- Closes the lower end of a knee damper and hangs it on its pivot. It must also carry a strain gauge that reads the damper's force.
- Datum: the cylinder's end face.
- Cylinder: M28 × 1 thread, 6.5 mm deep, then a 26 mm bore. An oil port opens 13.5 mm in. An O-ring 23.5 × 1.5 seals it.
- Pivot: 12 mm pin in a lined bush 12 × 14 × 15 mm, 36 mm below the datum, between faces 15.5 mm apart. The pin must lie square to the cylinder's valve block, wherever the thread happens to start.
- Spring: 19.4 mm outside. Its lower end rests 24 mm below the datum.
- A plate stands 18 mm behind the axis.
- Load: 4.5 kN of pull at each step, 9 kN of thrust at 170 bar.
- 1,500 a year.

A shoulder would stop the cap wherever its thread ran out. This one has none: it is screwed in to depth, turned until the eye is square, and held by a lock ring on the same thread.

It is turned from 7075-T6 bar, 26 mm across below the thread. A 20 mm well takes the spring and leaves a 3 mm wall. That wall is also what the gauge needs: 4.5 kN over 217 mm² is 21 MPa, where a solid shank would show 8.5.

Two milled flats make the eye 15 mm wide, with 0.25 mm of play at each side. The 14 mm bush seat leaves 157 mm² beside it, so the pull is 29 MPa there. Between well and bush seat stays a floor of 5 mm.

The O-ring sits near the end of a 25.94 mm spigot, past the thread. The spigot ends 13.5 mm in, where the port begins.

The model, in CadQuery:

```python
"""End cap."""

import cadquery as cq

SIDES = (1, -1)

EYE_W = 15
PIVOT_BUSH_D = 14
BORE_D = 26
GLAND_THREAD = 28
SPIGOT_L = 13.5
BLOCK_BOTTOM = 36
LOWER_PORT_Z = BLOCK_BOTTOM + SPIGOT_L
SPIGOT = [(GLAND_THREAD, 0), (GLAND_THREAD, 4.6), (BORE_D - 0.06, 5.6), (BORE_D - 0.06, SPIGOT_L - 0.4), (BORE_D - 0.6, SPIGOT_L)]
SPIGOT_SEAL_Z = 11.4  # its O-ring is 26.6 outside, and passes under the thread's crests
SPIGOT_SEAL_GROOVE = (23.6, SPIGOT_SEAL_Z - 1, SPIGOT_SEAL_Z + 1)  # (d, from, to)
END_CAP_FLAT_TOP = 8.5 - BLOCK_BOTTOM
SHANK_D = 26
SPRING_WELL_D = 20
SPRING_WELL_Z = 12
END_CAP = [(18, -BLOCK_BOTTOM - 14), (SHANK_D, -BLOCK_BOTTOM - 8), (SHANK_D, -7.5), (GLAND_THREAD, -6), *SPIGOT[1:]]  # (d, z) upward


def spin(profile):
    """Revolves (d, z) corners about z."""
    points = [(0, profile[0][1]), *((d / 2, z) for d, z in profile), (0, profile[-1][1])]
    return cq.Workplane("XZ").polyline(points).close().revolve(360, (0, 0), (0, 1))


def groove(d, z0, z1):
    """A ring that cuts a groove down to diameter d."""
    return cq.Workplane("XY", origin=(0, 0, z0)).circle(d).circle(d / 2).extrude(z1 - z0)


def flats(width, top):
    return (
        cq.Workplane("XY", origin=(0, 0, top - 40))
        .pushPoints([(s * (width / 2 + 10), 0) for s in SIDES])
        .box(20, 40, 40, centered=(True, True, False))
    )


cap = spin(END_CAP).cut(groove(*SPIGOT_SEAL_GROOVE)).cut(flats(EYE_W, END_CAP_FLAT_TOP))

# bush seat
cap = (
    cap.copyWorkplane(cq.Workplane("YZ", origin=(EYE_W / 2, 0, 0)))
    .pushPoints([(0, -BLOCK_BOTTOM)])
    .cskHole(PIVOT_BUSH_D, PIVOT_BUSH_D + 2 * 0.3, 90, depth=EYE_W + 1)
)

# spring well
cap = (
    cap.copyWorkplane(cq.Workplane("XY", origin=(0, 0, SPIGOT_L)))
    .pushPoints([(0, 0)])
    .cskHole(SPRING_WELL_D, SPRING_WELL_D + 2 * 0.7, 90, depth=LOWER_PORT_Z - SPRING_WELL_Z)
)

result = cap
```
